Goldsmiths solder on a ceramic plate, 350 x 240 x 6 mm, that this piece carries out from under a bench top by 240 mm and back, with up to 30 N on it, a torch above and hot scraps about; 300 are needed a year. It slides on two ledges 420 mm long, 340 mm apart, between walls 366 mm apart, with the bench top 16 mm above them. Measured from the ledges' front ends and upper faces, the back panel stands 443 mm to the rear and stops it when home, a bench pin passes 16 mm above, a board lies 10 mm below between the ledges, and two fixed 5 mm screw tips, 25 mm either side of the middle and 26 mm back, end 1.5 mm below and can serve as the outer stop. These two screws are driven from below once this piece is in.

Heat and hot scraps rule out wood and paint, so this is stainless sheet, 1.52 mm thick. It is laser cut, folded and polished, which needs no die.

The floor is 250 mm deep. If the sides ended there, hardly any length would be guided at full travel. I run them on as tails to 443 mm, where they also meet the back panel. At 240 mm out, 203 mm still lie on the ledges. The side walls are 15 mm high, so the bench top, 0.9 mm above them, keeps the tray from tipping.

The front and rear walls are 13 mm high. They clear the pin by 3 mm and stand 5.5 mm above the plate to hold scraps. The front wall folds forward into a lip to pull by. The rear wall folds back and then down to 7 mm below the floor, where it catches the screw tips after 240 mm. The corners stay open, since the plate covers the floor.

The part in OpenSCAD (millimetres):

```openscad
// Soldering tray.

$fn = 96;

BACK_T = 18;
BACK_Y = 280;
BAY_END = BACK_Y - BACK_T / 2;
PLAY = 1;
KEEPER_SCREW = [5, 16];
SOLDER_T = 1.52;
LIP_R = 4;  // sheet corners that a hand takes or that slide
HANGER_X = 170;
HANGER_Y = -172;
LEDGE_DROP = 16;
KEEPER_Y = 26;
SOLDER_W = 363;
SOLDER_H = 13;
SOLDER_ANGLE = 80;
SOLDER_LIP = 16;
SOLDER_D = 250;
SOLDER_TRAVEL = 240;
SOLDER_SIDE_L = BAY_END - HANGER_Y;  // the sides run on as tails
SOLDER_SIDE_H = LEDGE_DROP - PLAY;
HOOK_W = 336;  // the rear wall is folded over and down, to meet the two screw tips
HOOK_DROP = 7;
HOOK_Y = KEEPER_Y + KEEPER_SCREW[0] / 2 + SOLDER_TRAVEL;
SOLDER_FLOOR = SOLDER_W - (2 * SOLDER_SIDE_H - SOLDER_T) / tan(SOLDER_ANGLE);  // between the side folds
SOLDER_FLAT = SOLDER_FLOOR - 3 * SOLDER_T;  // length of the front folds
eps = 0.01;

function normal(way) = [-sin(way), cos(way)];

// Section of a folded sheet, from the corners of its middle line.
module folded(thickness, corners) {
    radius = 1.5 * thickness;
    last = len(corners) - 1;
    ways = [for (i = [0 : last - 1]) let (d = corners[i + 1] - corners[i]) atan2(d[1], d[0])];

    // points of the middle line, each with its normal
    stations = [
        [corners[0], normal(ways[0])],
        for (i = [1 : last - 1])
            let (
                turn = ways[i] - ways[i - 1],
                side = sign(turn),
                inward = side * normal((ways[i - 1] + ways[i]) / 2),
                centre = corners[i] + inward * radius / cos(turn / 2),
                steps = ceil($fn * abs(turn) / 360)
            )
            for (k = [0 : steps])
                let (n = normal(ways[i - 1] + turn * k / steps))
                [centre - side * radius * n, n],
        [corners[last], normal(ways[last - 1])]
    ];

    left = [for (s = stations) s[0] + s[1] * thickness / 2];
    right = [for (i = [len(stations) - 1 : -1 : 0]) stations[i][0] - stations[i][1] * thickness / 2];
    polygon(concat(left, right));
}

// Cutter that rounds a sheet corner at the origin, with the sheet towards -x and -y.
module corner_cutter() {
    linear_extrude(2 * SOLDER_T, center = true)
        translate([-LIP_R, -LIP_R])
            difference() {
                square(LIP_R + eps);
                circle(LIP_R);
            }
}

x = SOLDER_W / 2;
low = SOLDER_T / 2;
high = SOLDER_H - SOLDER_T / 2;
fold = 2 * SOLDER_T;
middle = [SOLDER_D / 2, low];
rear = SOLDER_D - low;
hook = HOOK_Y + low;

module tray() {
    difference() {
        translate([0, SOLDER_SIDE_L, 0])
            rotate([90, 0, 0])
                linear_extrude(SOLDER_SIDE_L - fold)
                    folded(SOLDER_T, [
                        [-x, SOLDER_SIDE_H],
                        [-SOLDER_FLOOR / 2, low],
                        [SOLDER_FLOOR / 2, low],
                        [x, SOLDER_SIDE_H]
                    ]);

        for (side = [0, 1])
            mirror([side, 0, 0])
                translate([x, SOLDER_SIDE_L, SOLDER_SIDE_H])
                    rotate([0, 90 - SOLDER_ANGLE, 0])
                        rotate([90, 0, 90])
                            corner_cutter();

        // between the tails
        translate([-HANGER_X, SOLDER_D - fold, -fold])
            cube([2 * HANGER_X, SOLDER_SIDE_L, 2 * fold]);
    }
}

module front() {
    difference() {
        rotate([90, 0, 90])
            linear_extrude(SOLDER_FLAT, center = true)
                folded(SOLDER_T, [[low - SOLDER_LIP, high], [low, high], [low, low], middle]);

        for (side = [0, 1])
            mirror([side, 0, 0])
                translate([SOLDER_FLAT / 2, low - SOLDER_LIP, high])
                    mirror([0, 1, 0])
                        corner_cutter();
    }
}

module back() {
    rotate([90, 0, 90])
        linear_extrude(HOOK_W, center = true)
            folded(SOLDER_T, [middle, [rear, low], [rear, high], [hook, high], [hook, -HOOK_DROP]]);
}

union() {
    tray();
    front();
    back();
}
```
